At the foot of a lift-off battery door, this piece reaches behind the sill so that the door can't swing out there. The datum is the sill's upper inner edge. The wall is 10 mm thick; the door is a 3 mm sheet, flush with the wall's outside, so its back lies 7 mm outward from the datum. The door starts 2 mm above the sill. Inside, a pocket in the floor is open below the sill: 84 mm wide, 12 mm deep from the wall, and 12 mm high. To take the door off, its top is tilted out by about 15° and it is lifted. Someone may pull at the foot with 200 N. One per truck, 120 a year.

The hook has to step from the door's back to the wall's inner face, 7 mm further in. A 3 mm strip of S235, joggled on the press brake, does that in one piece.

The upper leg is 32 mm long and lies flat on the door for welding. The lower leg lies against the wall and reaches 9 mm below the sill. That holds the door's foot in, yet stays 3 mm above the floor's underside and comes free with a short lift once the door is tilted.

A width of 70 mm leaves 7 mm on each side in the pocket. With 200 N at the tip, 38 mm below the upper leg, the strip bends at 200 x 38 / (70 x 3² / 6) = 72 MPa. Only 3 of the pocket's 12 mm are filled, which leaves room to tilt.

The model, in build123d:

```python
"""Door hook. x runs outward from the truck's middle, y up from the ground, z along the wall; the sill's upper inner edge is at x = 415, y = 239."""

import math
from build123d import *

HALF = 425  # half the body's width
SIDE_T = 10
INSIDE = HALF - SIDE_T
DOOR_T = 3
FLOOR_Z = 227
THIN = 3
Z = Vector(0, 0, 1)


def outline(points, inset=0):
    """A polygon of (x, y) or (x, y, radius) corners, moved inward by inset."""
    turn = math.copysign(1, sum(a[0] * b[1] - b[0] * a[1] for a, b in zip(points, [*points[1:], points[0]])))
    corners = []
    for a, b, c in zip([points[-1], *points], points, [*points[1:], points[0]]):
        m, n = (Vector(q[1] - p[1], p[0] - q[0]).normalized() * turn for p, q in ((a, b), (b, c)))
        radius = b[2] - inset * math.copysign(1, m.cross(n).Z * turn) if len(b) > 2 else 0
        corners.append((Vector(b[0], b[1]) - (m + n) * (inset / (1 + m.dot(n))), radius))
    with BuildSketch() as sketch:
        Polygon(*[(p.X, p.Y) for p, _ in corners[::int(turn)]], align=None)
        for p, radius in corners:
            if radius > 0:
                fillet(sketch.vertices().sort_by_distance(p)[0], radius)
    return sketch.sketch


def slab(points, z0, z1, on=Plane.XY, mode=Mode.ADD):
    extrude(on.offset(z0) * (outline(points) if isinstance(points, list) else points), z1 - z0, dir=on.z_dir, mode=mode)


def strip(points, t, r):
    """The section of a bent sheet: its outer face runs through the points, and the metal lies to their left."""
    ways = [Vector(b[0] - a[0], b[1] - a[1]).normalized() for a, b in zip(points, points[1:])]
    near, far = [], []
    for p, m, n in zip(points, [ways[0], *ways], [*ways, ways[-1]]):
        q, side = Vector(p[0], p[1]) + Z.cross(m + n) * (t / (1 + m.dot(n))), m.cross(n).Z
        near.append((p[0], p[1], *([r + t * (side > 0)] if abs(side) > 1e-6 else [])))
        far.append((q.X, q.Y, *([r + t * (side < 0)] if abs(side) > 1e-6 else [])))
    return outline(near + far[::-1])


with BuildPart() as part:
    slab(strip([(HALF - DOOR_T, 300), (HALF - DOOR_T, 268), (INSIDE, 250), (INSIDE, FLOOR_Z + 3)][::-1], THIN, 4), -35, 35)

result = part.part
```
